At its free end, a vacuum's brush roller turns in a small bearing holder that stays on the roller when the customer lifts it out. Design that holder.

Datum: the roller's end face, outwards positive. A 3 mm steel pin stands out along the axis, with a head 5.2 across from 5.9 to 7.7. An oiled bronze bush, 6 mm outside and 4 long, runs on the pin just inside the head.

The holder drops into a slot that is open below: 11.45 wide, with a round top 11.3 across, in a web from 6.6 to 8.2. A clip-on guard then supports it from below, 5.6 under the axis between 2.7 and 4.9, and stops it endwise at 8.6. The load is about 2 N at 1,300 rpm, with hair and dust about. 100,000 a year.

Two newtons are nothing for ABS, so this is a simple moulding, and its shape comes from what has to stack up along the pin.

It is a round cap 8 mm long, from 0.5 to 8.5, which leaves 0.1 mm to the guard's stop. The outside tapers from 11.1 to 10.9 mm: enough draft to leave the mould, and an easy drop into the slot.

The bush is pressed into a 5.94 mm bore against a 1.2 mm end wall. The wall's 3.8 mm hole clears the pin and leaves hair little room to creep in. The pin's head can't pass the bush, so the cap can't be lost.

Beyond the bush, the bore widens to 6.8 mm and hides the head 0.8 mm below the cap's end. The stop therefore bears on the still cap, never on the spinning pin.

The model, in build123d:

```python
"""Idle cap. The head of the idle pin keeps it on the roller. Z points outwards from the cap's inner end, which lies 0.5 mm outside the roller's end face."""

from build123d import *

DRAFT = 1
LEAD_IN = 0.3
IDLE_WALL = 1.2
CAP_SIZE = 11
CAP_LONG = 8


def discs(d, *places):
    with BuildSketch() as sketch:
        with Locations(*(places or [(0, 0)])):
            Circle(d / 2)
    return sketch.sketch


def pad(sketch, a, b, draft=DRAFT, plane=Plane.XY, mode=Mode.ADD):
    """Extrudes a sketch from level a to level b of the plane; it narrows towards b by the draft."""
    solids = extrude(sketch.faces(), abs(b - a), taper=draft, mode=Mode.PRIVATE).solids()
    solids = [solid if (solid.center().Z > 0) == (b > a) else solid.mirror(Plane.XY) for solid in solids]
    add([plane.offset(a).location * solid for solid in solids], mode=mode)


def cut(sketch, a, b, draft=DRAFT, plane=Plane.XY):
    pad(sketch, a, b, draft, plane, Mode.SUBTRACT)


def lead_in(d, mouth, way, *places):
    """Chamfers the mouth of a bore that runs that way along Z."""
    cut(discs(d + 2 * LEAD_IN, *places), mouth, mouth + way * (LEAD_IN + 0.1), 40)


with BuildPart() as cap:
    pad(discs(CAP_SIZE + 0.1), 0, CAP_LONG, 0.7)
    cut(discs(3.8), 0, IDLE_WALL, 0)
    cut(discs(5.94), IDLE_WALL, IDLE_WALL + 4, 0)
    cut(discs(6.8), CAP_LONG, IDLE_WALL + 4, 3)
    lead_in(5.9, IDLE_WALL + 4, -1)

result = cap.part
```
